- One sleeve does two jobs in a robot wrist: it guides a cross shaft, and it carries one side of the swinging head.
- All distances run outward along the bend axis from the wrist centre.
- Wrist body: face at 50, bore 32 from there in to 28, four M4 threads, 11 deep, on a 41 circle from 45°. Oil inside must stay in.
- Cross shaft, 10 mm: a 6000 bearing from 24 to 32, a 10 × 16 × 4 seal ending at 38, a 6200 bearing from 57 to 66. A pulley of 41 starts at 71.
- Its belt pulls at 78 with 215 N, plus pretension.
- Head: a 6810 bearing, 50 × 65 × 7, from 58 to 65, loaded with about 0.5 kN.
- Quantity: 1,500 a year.

The two jobs share one axis, so I turn one piece, with the shaft's bearing seats inside and the head's bearing seat outside. The belt overhangs: the outer bearing sees 215 × 50/33.5 = 320 N before pretension, which is why the larger bearing sits there.

The spigot of 31.96 enters the body, and the step at 50 seats on its face. Four M4 screws pass through the large end. Their holes leave only 2.25 mm to the seat of 50, under a pressed bearing ring, so I choose C45 steel rather than aluminium. Screw heads end at 70, 1 mm short of the pulley.

A lip of 54 at the outer end stops the 6810 at 65. The O-ring groove lies at 45, where the bore is only 14 and the wall is thick; at the inner bearing it is 3 mm. Between seal and outer bearing the bore stays at 14, clear of the shaft, up to 56; the last millimetre opens to 25, so that the step touches only the bearing's outer ring.

The model, in CadQuery:

```python
"""Fork sleeve."""

import math
import cadquery as cq


def steps(start, *runs):
    """The (radius, z) line of a stepped round from z = start; each run is (diameter, z where it ends)."""
    starts = [start, *(z for _, z in runs)]
    return [point for z0, (d, z1) in zip(starts, runs) for point in ((d / 2, z0), (d / 2, z1))]


CLEARANCE = {3: 3.4, 4: 4.5, 5: 5.5, 6: 6.6, 8: 9, 10: 11, 12: 13.5}

PLAY = 0.04  # comes off a shaft that slides in
TIGHT = 0.01  # comes off the seat of a pressed outer ring, and goes on that of an inner ring
SEAT_6000 = 26


def cord_groove(bore, z, cord=2):
    """For an O-ring at z that is squeezed by a fifth in this bore."""
    return bore - 1.6 * cord, z - 0.7 * cord, z + 0.7 * cord


NOSE_NEAR = 50
SLEEVE_D, SLEEVE_ENDS = 32, (24, 66)
CROSS_SEAL, CROSS_SEAL_AT = (10, 16, 4), 38  # behind the inner bearing, which runs in the oil; the outer one is sealed and greased
BEVEL_SEATS = (SEAT_6000, 32), (22, 33), (CROSS_SEAL[1], CROSS_SEAL_AT)  # bores for the inner bearing, the gap behind it and the seal
BELT_BORE = steps(SLEEVE_ENDS[0], *BEVEL_SEATS, (14, 56), (25, 57), (30, SLEEVE_ENDS[1]))
FORK_CORD = 45
OUTSIDE = steps(SLEEVE_ENDS[0], (SLEEVE_D - PLAY, NOSE_NEAR), (50 + TIGHT, 65), (54, SLEEVE_ENDS[1]))
EDGE = 0.3

# (radius, z) of the projecting corners, outside and in the bore
CORNERS = [OUTSIDE[i] for i in (0, 2, 4, 5)] + [BELT_BORE[i] for i in (0, 2, 4, 6, 7, 9, 11)]


def is_corner(edge):
    return edge.geomType() == "CIRCLE" and any(
        math.dist((edge.radius(), edge.Center().z), corner) < 1e-3 for corner in CORNERS
    )


sleeve = (
    cq.Workplane("XZ")
    .polyline(OUTSIDE + BELT_BORE[::-1])
    .close()
    .revolve(360, (0, 0), (0, 1))
    .edges()
    .filter(is_corner)
    .chamfer(EDGE)
)

groove_d, groove_from, groove_to = cord_groove(SLEEVE_D, FORK_CORD)
groove = (
    cq.Workplane("XY", origin=(0, 0, groove_from))
    .circle(SLEEVE_D / 2 + 1)
    .circle(groove_d / 2)
    .extrude(groove_to - groove_from)
)

screw_holes = (
    cq.Workplane("XY", origin=(0, 0, SLEEVE_ENDS[1]))
    .polarArray(41 / 2, 45, 360, 4)
    .circle(CLEARANCE[4] / 2)
    .extrude(-16)
)

result = sleeve.cut(groove).cut(screw_holes)
```
